Sixteen million of these a year go into relays, each as the stationary half of a contact pair. It sits on a brass post 0.5 mm thick and 2.6 mm wide, in a 1.6 mm hole centred 1.5 mm from the post's end. Measured from the post's front face, the opposing domed contact, 2.2 mm across, touches at 0.9 mm and stands at 1.3 mm when open. Behind the post there is 0.5 mm of room.

The pair switches 3 A at 250 V AC with only about 0.1 N of force, and some customers use it for small signals. The opposing contact arrives slightly tilted.

With only 0.1 N to press the pair together, the surface has to conduct well by itself. I use fine silver, with a gold finish that keeps tarnish away for small signals.

The shape is a rivet, cold headed from wire, which wastes no silver. The head is 2.2 mm across, to match its partner, and 0.9 mm high, so that the faces meet where they should. Its top 0.2 mm is domed, so a tilted partner still touches near the middle and not on an edge. The 1.6 mm shank fills the hole and leaves a 0.3 mm shoulder to bear on the post. Behind the 0.5 mm brass, the tail is riveted out to 2.0 mm and stands 0.3 mm proud, inside the room there.

CAD program (FreeCAD, mm):

```python
"""Fixed contact."""

import FreeCAD as App
import Part
from FreeCAD import Vector

PIN_T = 0.5
CONTACT_D = 2.2
SHANK_D = 1.6
DOME = 0.2
FIXED_H = 0.9
TAIL_D = 2
TAIL_H = 0.3
head = FIXED_H
grip = PIN_T
tail = (TAIL_D, TAIL_H)

r, s = CONTACT_D / 2, SHANK_D / 2

# The sphere rounds off the top of the head, so that the rim lies DOME below the middle
dome_r = (r**2 + DOME**2) / (2 * DOME)
dome = Part.makeSphere(dome_r, Vector(0, 0, head - dome_r))
contact = Part.makeCylinder(r, head + DOME).common(dome)

shank = Part.makeCylinder(s, grip, Vector(0, 0, -grip))
foot = Part.makeCylinder(tail[0] / 2, tail[1], Vector(0, 0, -grip - tail[1]))
rivet = contact.multiFuse([shank, foot]).removeSplitter()

result = rivet
Part.show(result)
```
